A child's prosthetic foot needs a stiff core inside its soft foam body, to carry the wearer's weight from heel and ball to the leg; 2,000 are needed a year. Measured from the screw's axis at the ankle face, it meets the leg with a flat 64 × 38 mm oval and 16 square studs on a 6 mm grid (four along each side at 9 mm, two by two at each end centred at 18 mm), 3.6 mm wide at the root, 1.5 mm high and tapered 18°, while an M8 screw that can shift 6 mm fore and aft clamps it with 12.5 kN through a 44 × 30 mm steel plate, corners R8, 43 mm below. The foam, which won't bond to it, reaches from 160 mm ahead to 50 mm behind, with its sole 66 mm down at the heel and 76 mm at the ball; the toes bend from 109 mm ahead, and 1,610 N pushes up on the forefoot, 96 mm ahead, or on the heel.

The part has to be deep for bending yet thin enough to mould, so I make it a truss in injection-moulded acetal: 3.8 mm flanges and 2.4 to 3.8 mm ribs on a 3.2 mm middle web. Near the ankle the flanges stand about 30 mm apart, and 1,610 × 61 / 30 = 3.3 kN over 3.8 × 36 mm gives 24 MPa, against a yield of about 65.

A tube round the 24 × 9.5 mm slot, five 3.2 mm gussets and a rib carry the clamping force through about 760 mm², at 16 MPa. The mould parts on the middle plane. Its 1° draft would tilt the seat by 0.26 mm, so a 0.3 mm spot face flattens it.

The nose stops 102 mm ahead, 7 mm short of the toe bend, and is rounded to 6 mm. The underside rises toward the tail to leave room for heel foam. Pockets and three windows lock the foam, and 2 mm radii on the outer edges keep from cutting it.

The model, in CadQuery:

```python
"""Keel. The screw's axis is at x = y = 0, toes toward -x; z = 0 is level with the ball's sole, 76 mm below the ankle face."""

import math
import cadquery as cq

TOP = 76  # the flat ankle face
PLATE_L, PLATE_W = 64, 38
SLOT_L, SLOT_W, SLOT_CHAMFER = 24, 9.5, 0.3
STUD_PITCH, STUD_ROOT, STUD_H, STUD_TAPER = 6, 3.6, 1.5, 18
STUD_CORNER_R, STUD_HOLLOW, STUD_HOLLOW_DEPTH = 0.3, 1.5, 1
SEAT = TOP - 43  # the keel's flat underside
SEAT_L = 44
SEAT_W = 30
SEAT_R = 8
SPOT_DEPTH, SPOT_PLAY, SPOT_RAMP = 0.3, 0.2, 75  # the plate lies in a flat spot face
WALL, WEB, RIB, TUBE_WALL, POCKET_R = 3.8, 3.2, 2.4, 3.2, 0.8
DRAFT, POCKET_DRAFT, SLOT_DRAFT = 1, 0.6, 0.5
KEEL_TIP, KEEL_THROAT, KEEL_HEEL, KEEL_TAIL = -102, -32.1, 26, 32.5
NOSE_R = 6  # the toes bend round a broad, blunt nose
KEEL_SIDE = (  # x, z, corner radius: tail, cut back for the heel cushion; seat, sole flange, nose, instep, throat
    (KEEL_TAIL, TOP + 2, 0), (KEEL_TAIL, 52, 12), (KEEL_HEEL, SEAT - SPOT_DEPTH, 5), (-28, SEAT - SPOT_DEPTH, 40), (-84, 9, 30),
    (KEEL_TIP, 10, NOSE_R), (KEEL_TIP, 20.5, NOSE_R), (KEEL_THROAT, 65, 18), (KEEL_THROAT, TOP + 2, 0),
)
KEEL_OVALS = ((5, -49, 250, 35), (TOP + 1, 0, 72, 38.5))  # its flanks: z, x, length, width
KEEL_NECK, NECK_FLARE_L, NECK_FLARE_W = TOP - 1, 4.2, 0.5  # below this height the plate's oval grows into the flanks, by so much a mm
KEEL_EDGE_R = 2  # its edges are round, so as not to cut the foam
GUSSETS, GUSSET_PITCH, GUSSET = 5, 6.8, 3.2  # with the tube they carry the screw's force at 16 MPa
KEEL_RIBS = (  # from, to, thickness
    ((-38, 61), (-2 * GUSSET_PITCH, 57), RIB),  # takes the instep's thrust to the tube
    ((-20.4, SEAT), (-21.6, TOP), GUSSET),  # stands on the seat plate's front edge
    ((-28.4, TOP), (-32.2, 66), WALL),  # backs the throat
    ((-45, 55), (-46, 27), RIB), ((-51, 25), (-64, 42), RIB), ((-70, 38), (-71, 17), RIB), ((-77, 14), (-85, 29), RIB),  # the forefoot's zigzag
)
POCKET_CORNERS = (  # the most loaded ones are rounded more: near x, z, radius
    (KEEL_THROAT, TOP, 4.5),  # where the throat's wall runs into the oval plate
    (-19, SEAT + WALL, 1.6),  # behind the rib on the seat plate's front edge
)
KEEL_WINDOWS = ((-62, 28, 6), (-36, 44, 7), (22, 62, 6))  # x, z, diameter


def fillet_corner(faces, x, z, radius):
    """Rounds the one corner of the flat faces that is nearest to x, z."""
    point = cq.Vector(x, z, 0)
    face, corner = min(
        ((f, v) for f in faces for v in f.Vertices()),
        key=lambda pair: (pair[1].Center() - point).Length,
    )
    return [f.fillet2D(radius, [corner]) if f is face else f for f in faces]


def drafted(wire, start, end, draft):
    """A prism from height start to end on a wire drawn at z = 0; its sides lean in toward the end."""
    inset = abs(end - start) * math.tan(math.radians(draft))
    far = wire.offset2D(-inset, "intersection")[0]
    return cq.Solid.makeLoft([
        wire.translate(cq.Vector(0, 0, start)),
        far.translate(cq.Vector(0, 0, end)),
    ])


def oval(z, x, length, width):
    return cq.Wire.makeEllipse(
        length / 2, width / 2, cq.Vector(x, 0, z), cq.Vector(0, 0, 1), cq.Vector(1, 0, 0)
    )


def keel_side():
    outline = cq.Wire.makePolygon([cq.Vector(x, z, 0) for x, z, _ in reversed(KEEL_SIDE)], close=True)
    side = [cq.Face.makeFromWires(outline)]
    for x, z, radius in KEEL_SIDE:
        if radius:
            side = fillet_corner(side, x, z, radius)
    return side[0].outerWire()


def keel_pockets():
    sketch = (
        cq.Sketch()
        .face(keel_side().offset2D(-WALL)[0])
        .push([(0, TOP)])
        .rect(2 * PLATE_L, 2 * WALL, mode="s")
    )
    for (xa, za), (xb, zb), thickness in KEEL_RIBS:
        length = math.hypot(xb - xa, zb - za)
        angle = math.degrees(math.atan2(zb - za, xb - xa))
        sketch.push([((xa + xb) / 2, (za + zb) / 2)]).slot(length, thickness, angle=angle, mode="s")
    sketch.push([((i - (GUSSETS - 1) / 2) * GUSSET_PITCH, TOP / 2) for i in range(GUSSETS)])
    sketch.rect(GUSSET, TOP, mode="s")
    pockets = sketch.reset().clean().faces().vals()
    for x, z, radius in POCKET_CORNERS:
        pockets = fillet_corner(pockets, x, z, radius)
    return [pocket.outerWire().offset2D(-POCKET_R)[0].offset2D(POCKET_R)[0] for pocket in pockets]


def keel_blank():
    """The keel as the foam meets it: without studs and slot."""
    reach = PLATE_W / 2 + 1
    keel = (
        cq.Workplane(obj=drafted(keel_side(), 0, reach, DRAFT))
        .rotate((0, 0, 0), (1, 0, 0), 90)
        .mirror("XZ", union=True)
        .intersect(cq.Solid.makeLoft([oval(*section) for section in KEEL_OVALS], True))
    )
    flanks = keel.faces().sort(lambda face: face.Area())[-2:]
    keel = flanks.edges().filter(lambda edge: edge.Center().z < TOP).fillet(KEEL_EDGE_R)
    neck = cq.Solid.makeLoft(
        [
            oval(TOP, 0, PLATE_L, PLATE_W),
            oval(KEEL_NECK, 0, PLATE_L, PLATE_W),
            oval(0, 0, PLATE_L + NECK_FLARE_L * KEEL_NECK, PLATE_W + NECK_FLARE_W * KEEL_NECK),
        ],
        True,
    )
    keel = keel.intersect(neck)

    cores = [drafted(pocket, reach, WEB / 2, POCKET_DRAFT) for pocket in keel_pockets()]
    for x, z, diameter in KEEL_WINDOWS:
        window = cq.Wire.makeCircle(diameter / 2, cq.Vector(x, z, 0), cq.Vector(0, 0, 1))
        cores.append(drafted(window, WEB / 2, 0, DRAFT))
    tube = (
        cq.Workplane("XY", origin=(0, 0, SEAT))
        .slot2D(SLOT_L + 2 * TUBE_WALL, SLOT_W + 2 * TUBE_WALL)
        .extrude(TOP - SEAT)
    )
    cores = (
        cq.Workplane()
        .newObject(cores)
        .combine()
        .rotate((0, 0, 0), (1, 0, 0), 90)
        .mirror("XZ", union=True)
        .cut(tube)
    )
    spot = (
        cq.Workplane()
        .rect(SEAT_L + 2 * SPOT_PLAY - 2 * SEAT_R, SEAT_W + 2 * SPOT_PLAY - 2 * SEAT_R)
        .offset2D(SEAT_R)
        .val()
    )
    return keel.cut(cores).cut(drafted(spot, SEAT, SEAT - 2 * SPOT_DEPTH, -SPOT_RAMP))


def slot_core():
    slot = cq.Workplane().slot2D(SLOT_L, SLOT_W).val()
    mouth = cq.Workplane().slot2D(SLOT_L + 2 * SLOT_CHAMFER, SLOT_W + 2 * SLOT_CHAMFER).val()
    return cq.Workplane(obj=drafted(slot, TOP, SEAT, SLOT_DRAFT)).union(
        drafted(mouth, TOP, TOP - 2 * SLOT_CHAMFER, 45)
    )


def studs():
    """Four along each side of the slot and two by two at each end, all on one square grid."""
    hollow = (
        cq.Workplane("XY", origin=(0, 0, TOP + STUD_H))
        .rect(STUD_HOLLOW, STUD_HOLLOW)
        .extrude(-STUD_HOLLOW_DEPTH, taper=STUD_TAPER / 2)
    )
    stud = (
        cq.Workplane("XY", origin=(0, 0, TOP))
        .rect(STUD_ROOT, STUD_ROOT)
        .extrude(STUD_H, taper=STUD_TAPER)
        .edges("not(<Z or >Z)")
        .fillet(STUD_CORNER_R)
        .cut(hollow)
        .val()
    )
    roots = [(x * STUD_PITCH, y * STUD_PITCH) for x in (-1.5, -0.5, 0.5, 1.5) for y in (-1.5, 1.5)]
    roots += [(x * STUD_PITCH, y * STUD_PITCH) for x in (-3.5, -2.5, 2.5, 3.5) for y in (-0.5, 0.5)]
    return cq.Workplane().pushPoints(roots).eachpoint(lambda loc: stud.moved(loc), True)


result = keel_blank().union(studs()).cut(slot_core())
```
